This beam crosses the front of a circuit breaker's cradle and carries its control wiring. x runs from mid-width, y rearward from the terminal blocks' front edge, heights from their seat. The side plates stand 454 mm apart, with 5.5 mm holes at y 46 and 58, 16 mm down. Blocks centred at x -38 and 152 have pilots for 4.2 mm screws, 97.6 mm apart at y 29.5; up to 30 wires from each go down at y 60 to 72. Below hang a socket (4.5 mm holes at x -92 and 16, y 41) and a switch (x 120 and 184, y 38). An M4 earth lug sits at x 40, y 76; a spring hooks in at x 209, y 13, 17.5 mm down. A sliding plug carrier fills x -119 to 79, y 2 to 18, up to 4 mm below the seat. Indoors, hand loads, 2,000 yearly.

One beam has to hold two blocks, a socket and a switch, and leave a plug carrier its room. It is laser-cut from 2.5 mm DC01 sheet, bent and zinc plated, which allows many holes without a tool of its own.

The deck is 60 mm deep. At each end a 25 mm flange is tapped M5 twice, so that the screws go in from outside the side plates. Lips 21 mm high stiffen the front edge, but stop at x -130 and 92, because the plug carrier stands between them. The right lip has a 2.5 mm eye for the spring.

A 118 x 12 mm slot under each block lets the wires straight down; a nylon edge strip round it keeps them off the cut edges. The deck is tapped M4 for socket, switch and earth lug, so no nuts are needed among the wires; the blocks' screws pass up through 4.5 mm holes. Two more slots and several holes serve none of these neighbours.

The model, in OpenSCAD:

```openscad
// Terminal beam. x runs from mid-width; the terminal blocks' front edge is at y = 10, and their seat at z = 420.

$fn = 96;
eps = 0.01;

SIDES = [-1, 1];
EYE_D = 2.5;
CLEAR_M4 = 4.5;
CRADLE_HALF = 230;
SIDE_T = 3;
SHEET_T = 2.5;
INNER = CRADLE_HALF - SIDE_T;
BEAM_SEAM = [for (y = [56, 68]) [y, 404]];
BEAM_EARTH = [40, 86];
BEAM_TOP = 420;
BEAM_Y = [22, 92];
BEAM_UNDER = BEAM_TOP - SHEET_T;
BLOCKS = [-38, 152];
WAY_PITCH = 12.2;
BLOCK_SCREWS = [for (s = SIDES) [s * 4 * WAY_PITCH, 39.5]];
WIRE_SLOT = [[-59, 59], [70, 82], 3];  // in the beam, under each block
PLUG_X = BLOCKS[0];
SOCKET_SCREWS = [for (s = SIDES) [PLUG_X + s * 54, 51]];
SWITCH_ROD = [209, 62];
SWITCH_SCREWS = [[120, 48], [184, 48]];
BEAM_LIP_Z = 399;
ROD_SPRING_EYE = [SWITCH_ROD[0], 402.5];
MOUNT_REACH = 8;
MOUNT = [-45, 88];  // tie mount under the deck, reaching left

deck = [BEAM_UNDER, BEAM_TOP];
front = BEAM_Y[0];
back = BEAM_Y[1];
deck_front = 32;
side_bottom = 395;
section_bottom = BEAM_TOP - 50;  // below every sheet edge

// A rectangle between the spans u and v.
module rect(u, v, r = 0) {
    if (r > 0)
        hull()
            for (x = [u[0] + r, u[1] - r], y = [v[0] + r, v[1] - r])
                translate([x, y]) circle(r);
    else
        translate([u[0], v[0]]) square([u[1] - u[0], v[1] - v[0]]);
}

// Extrudes a sketch along an axis from one end of the span to the other.
module pad(axis, span) {
    length = span[1] - span[0];
    if (axis == "x")
        translate([span[0], 0, 0]) rotate([90, 0, 90]) linear_extrude(length) children();
    else if (axis == "y")
        translate([0, span[1], 0]) rotate([90, 0, 0]) linear_extrude(length) children();
    else
        translate([0, 0, span[0]]) linear_extrude(length) children();
}

// A cutter that passes both ends of the span.
module pocket(axis, span) {
    pad(axis, [span[0] - eps, span[1] + eps]) children();
}

module holes(axis, span, d, centres) {
    pocket(axis, span)
        for (c = centres) translate(c) circle(d = d);
}

// Bent sheet in section: the part of a rounded tube wall inside the spans u and v.
module folded(outer, u, v) {
    intersection() {
        difference() {
            rect(outer, [section_bottom, BEAM_TOP], 2 * SHEET_T);
            rect([outer[0] + SHEET_T, outer[1] - SHEET_T],
                 [section_bottom + SHEET_T, BEAM_UNDER], SHEET_T);
        }
        rect(u, v);
    }
}

module sheet() {
    // deck and sides
    pad("y", [deck_front, back])
        folded([-INNER, INNER], [-INNER, INNER], [side_bottom, BEAM_TOP]);
    // front lips, run into the deck by 1 mm
    for (lip = [[-213, -130], [92, 213]])
        pad("x", lip)
            folded(BEAM_Y, [front, deck_front + 1], [BEAM_LIP_Z, BEAM_TOP]);
}

difference() {
    sheet();

    holes("x", [-INNER, INNER], 5, BEAM_SEAM);
    holes("y", [front, front + SHEET_T], 4.5, [[-187, 407], [-165, 407], [150, 407], [183, 407]]);
    holes("y", [front, front + SHEET_T], EYE_D, [ROD_SPRING_EYE]);  // the switch rod's spring hooks in here
    for (gap = [[-207, -106], [30, 84]])
        pocket("z", deck) rect(gap, [65, 71], 1);
    holes("z", deck, 5.5, [[-209, 80], [-197, 80], [-185, 80], [57, 80], [81, 80]]);
    holes("z", deck, CLEAR_M4, [for (block = BLOCKS, p = BLOCK_SCREWS) [block + p[0], p[1]]]);
    holes("z", deck, 4, concat(SOCKET_SCREWS, SWITCH_SCREWS, [BEAM_EARTH]));
    for (block = BLOCKS)
        translate([block, 0, 0])
            pocket("z", deck) rect(WIRE_SLOT[0], WIRE_SLOT[1], WIRE_SLOT[2]);
    holes("z", deck, 3, [MOUNT - [MOUNT_REACH, 0]]);
}
```
